- Holds a soft foam tailplane down on a model sailplane's fin.
- Datum: the hard top face of the fin.
- Two 2.9 mm tapping screws, 30 mm apart fore and aft, enter the fin from above. Their heads are 5.5 mm wide.
- The foam between fin and this part is 4.6 mm thick, with a hole round each screw that widens from 5.6 mm at the fin to 5.8 mm under this part. It must not be crushed when the screws are tightened.
- The recess in the foam is 42.4 x 10.4 mm. The part lies in the airflow, so it should stand up little.
- The tail pulls up with as much as 8 N in a dive.
- Outdoors, in sun.
- One per aircraft, 6,000 a year.

Two jobs meet here: spreading the tail's pull over soft foam, and giving the screws something hard to tighten against. One ABS moulding does both, in a UV-stable white grade, because plain ABS turns brittle in the sun.

The plate is 42 x 10 mm with round ends and 1.2 mm thick, so it stands up little. About 350 mm² of it bears on the foam, so 8 N presses with only 0.02 MPa. Screw heads alone, 5.5 mm wide, would slip through the holes in the foam and hold nothing.

Two sleeves, 5.4 to 5.6 mm wide, reach 4.6 mm down and stand on the fin. The screws clamp plastic against plastic, and tightening them harder does not squeeze the foam.

The sleeves taper downward and the bores are about 3.1 to 3.3 mm wide, which gives draft and clears the 2.9 mm screws. The mould parts on the plate's top face, so it opens straight and needs no slides.

CAD program (FreeCAD, mm):

```python
"""Tail plate. Spreads the two screws over the foam; its sleeves stand on the fin's top face.

z = 0 is the plate's underside, 4.6 above the fin's top face; x runs fore and aft from midway between the screws.
FIN_TOP_Z, TAIL_PLATE_Z and TAIL_SCREWS_X are places on the whole aircraft; only their differences count here."""

import FreeCAD as App
import Part
from FreeCAD import Vector

FIN_TOP_Z = 260
TAIL_SCREWS_X = (1024, 1054)
TAIL_PLATE, TAIL_PLATE_Z, SLEEVE_D = (42, 10, 1.2), 264.6, 5.6

pitch = TAIL_SCREWS_X[1] - TAIL_SCREWS_X[0]
length, width, thickness = TAIL_PLATE
r = width / 2
x = length / 2 - r
outline = Part.Wire([
    Part.LineSegment(Vector(-x, -r, 0), Vector(x, -r, 0)).toShape(),
    Part.Arc(Vector(x, -r, 0), Vector(x + r, 0, 0), Vector(x, r, 0)).toShape(),
    Part.LineSegment(Vector(x, r, 0), Vector(-x, r, 0)).toShape(),
    Part.Arc(Vector(-x, r, 0), Vector(-x - r, 0, 0), Vector(-x, -r, 0)).toShape(),
])
plate = Part.Face(outline).extrude(Vector(0, 0, thickness))

drop = TAIL_PLATE_Z - FIN_TOP_Z
sleeves, bores = [], []
for screw_x in (-pitch / 2, pitch / 2):
    foot = Vector(screw_x, 0, -drop)
    sleeves.append(Part.makeCone(SLEEVE_D / 2 - 0.1, SLEEVE_D / 2, drop, foot))
    bores.append(Part.makeCone(1.63, 1.55, drop + thickness, foot))
plate = plate.multiFuse(sleeves).removeSplitter().cut(bores)

result = plate
Part.show(result)
```
